The lower beam of a travelling bridge is a steel tube, 80 wide, 160 high, with a 4 mm wall. It needs an end by which it joins an upright side plate 8 mm thick and can be taken off again. The side plate's holes will follow yours, and tools reach only its outer side. There a level foot plate, welded on, stands 180 mm out, with its top 38.7 mm above the tube's underside.

Datum: the middle of the tube's width, and its underside. A drive belt returns inside the beam and must pass through. It stands on edge, 25 mm high and 2 mm thick, 7.5 mm behind the middle and 90 mm up. Nothing may stand out past the tube's front face, where guide rails run.

Each end carries about 400 N. If one side of the bridge is blocked, it also sees up to 720 N m about an upright axis. Once the rails have been trued, the joint must keep that setting. 400 a year.

Nobody can hold a nut inside a closed tube, so the threads must be in the end itself. I close the tube with a welded plate of S235, 12.7 mm thick, laser-cut and tapped M10. That thickness gives more than one diameter of thread.

The plate has the tube's own outline, 80 x 160 mm with 8 mm corners, so nothing stands out at the front once the weld is ground flush there. The tube's end gets a 3 mm chamfer first, so that enough weld is left.

Four bolts sit 44 mm apart across the beam, at 62 and 138 mm height. The lower heads, 16 mm across, clear the foot plate by 15 mm. Taken at that spacing, 720 N m puts 16.4 kN on one pair, or 8.2 kN on each bolt, which an M10 bears easily.

Bolts in clearance holes can creep, so two 8 mm pins fix the joint, at 50 and 138 mm height. Their holes are drilled through both plates together after truing. The lower one lies only 11 mm above the foot plate, so it takes an extra-long drill that stands 205 mm out of its chuck.

The belt passes through an upright slot of 44 x 14 mm, with 5 mm or more on every side.

The model, in CadQuery:

```python
"""Beam end, drawn lying flat: x runs back from the middle of the tube's width, y up from its underside, z through the plate."""

import math
import cadquery as cq

T13 = 12.7
RAIL_PAD_T = 8
BLOCK_H = 30
BEAM_D, BEAM_Y = 80, 2370
BEAM_MID = BEAM_Y + BEAM_D / 2
UPPER_Z, LOWER_Z = 1000, 612  # undersides
BEAM_H = {LOWER_Z: 160, UPPER_Z: 200}
BEAM_WALL = {LOWER_Z: 4, UPPER_Z: 6}  # the bridge has a second, upper beam; this end is the lower one's
BEAM_BOLTS = {z: [(y, h) for y in (-22, 22) for h in (62, top - 22)] for z, top in BEAM_H.items()}
BEAM_PINS = {z: [(0, 50), (0, top - 22)] for z, top in BEAM_H.items()}
BEAM_PIN_D = 8
X_BELT_H = 90
BELT_PITCH = 5
BELT_T = 2
TRAVEL_TEETH = 40
BELT_R = TRAVEL_TEETH * BELT_PITCH / (2 * math.pi) - 0.57
GRIP_T = 20
CARRIAGE_BACK = BEAM_Y - RAIL_PAD_T - BLOCK_H
UPRIGHT_Y = CARRIAGE_BACK + GRIP_T + BELT_T + BELT_R

z = LOWER_Z

result = (
    cq.Workplane("XY")
    .box(BEAM_D, BEAM_H[z], T13, centered=(True, False, False))
    .edges("|Z")
    .fillet(2 * BEAM_WALL[z])
    .faces(">Z")
    .workplane(origin=(0, 0, 0))
    .pushPoints(BEAM_BOLTS[z])
    .hole(10)
    .pushPoints(BEAM_PINS[z])
    .hole(BEAM_PIN_D)
    .pushPoints([(UPRIGHT_Y + BELT_R - BEAM_MID, X_BELT_H)])
    .slot2D(44, 14, 90)  # the belt returns inside the beam
    .cutThruAll()
)
```
